Screws and oil drops fall through the slots in a controller's lid. We need something under the slots to catch them while warm air still gets out. Ten a year.

Take the middle of the slots as datum. They cover 311 x 19 mm, with 2,565 mm² open. Four M4 studs, 25 mm long, hang from the lid at (±168, ±20). They are welded on, so expect some scatter. Flanges and spacers on them, 8 mm across, put your upper surface 16 mm below the lid. Nuts go on from below.

The air path past your part should be at least 1.5 times the slots' area. Spilt liquid may run off, but only outside x = -169 to +150, because supply, drivers and mains inlet stand between those lines. There is room for 390 x 80 mm.

Catching and venting pull against each other: a higher rim holds more and passes less air. The tray is 360 x 70 mm, which reaches about 25 mm past the slots all round, with flanges folded up to 12 mm. That leaves 5.2 mm between rim and lid. Round a perimeter of 860 mm this is 4,470 mm², or 1.7 times the slots.

The flanges stop 3 mm short of each corner, so the corners stay open and need no welding. They are also the drains. At x = ±177 to 180 they lie outside the zone where the electrical units stand.

It is laser-cut from 1.2 mm DC01 steel, folded and powder coated. The four holes are 5.5 mm for M4 studs, a size up to take the scatter of welding, and the 8 mm spacers still cover them.

Covered is not sealed: the two holes at x = -168 lie 1 mm inside the zone that must stay dry, and liquid standing in the tray would seep past bare spacers on to the drivers. So each of these two holes gets a 2 mm bead of polyurethane sealant round it, under the spacer, when the tray is fitted. Silicone would seal as well, but its vapour can foul the contacts of the controller's relay.

CAD program (OpenSCAD, mm):

```openscad
// Vent tray, flanges up. The origin is under the middle of the slots, on the tray's lower face, 17.2 mm below the lid.

$fn = 96;

CLEAR_5 = 5.5;  // clearance hole
SHEET = 1.2;
BEND_R = 1.2;
BEND_ZONE = BEND_R + SHEET;
// catches what falls through the lid's vents; its open corners drain beyond supply, inlet and drivers
TRAY_W = 360;
TRAY_D = 70;
TRAY_H = 12;
TRAY_CORNER = 3;
TRAY_HOLES = [for (x = [-168, 168], y = [-20, 20]) [x, y]];  // the two at x = -168 get sealant under their spacers
eps = 0.01;

// A bend and its leg, inward along +x; the origin is the middle of its outer corner.
module flange(width, height) {
    rotate([90, 0, 0])
        linear_extrude(width, center = true) {
            intersection() {
                translate([BEND_ZONE, BEND_ZONE])
                    difference() {
                        circle(BEND_ZONE);
                        circle(BEND_R);
                    }
                square(BEND_ZONE);
            }
            translate([0, BEND_ZONE])
                square([SHEET, height - BEND_ZONE]);
            // laps into the web
            translate([BEND_ZONE, 0])
                square([eps, SHEET]);
        }
}

module tray_outline() {
    difference() {
        square([TRAY_W - 2 * BEND_ZONE, TRAY_D - 2 * BEND_ZONE], center = true);
        for (at = TRAY_HOLES)
            translate(at)
                circle(d = CLEAR_5);  // a size up, for the scatter of welded studs
    }
}

union() {
    linear_extrude(SHEET)
        tray_outline();
    for (a = [0, 180])
        rotate(a)
            translate([-TRAY_W / 2, 0, 0])
                flange(TRAY_D - 2 * TRAY_CORNER, TRAY_H);
    for (a = [90, 270])
        rotate(a)
            translate([-TRAY_D / 2, 0, 0])
                flange(TRAY_W - 2 * TRAY_CORNER, TRAY_H);
}
```
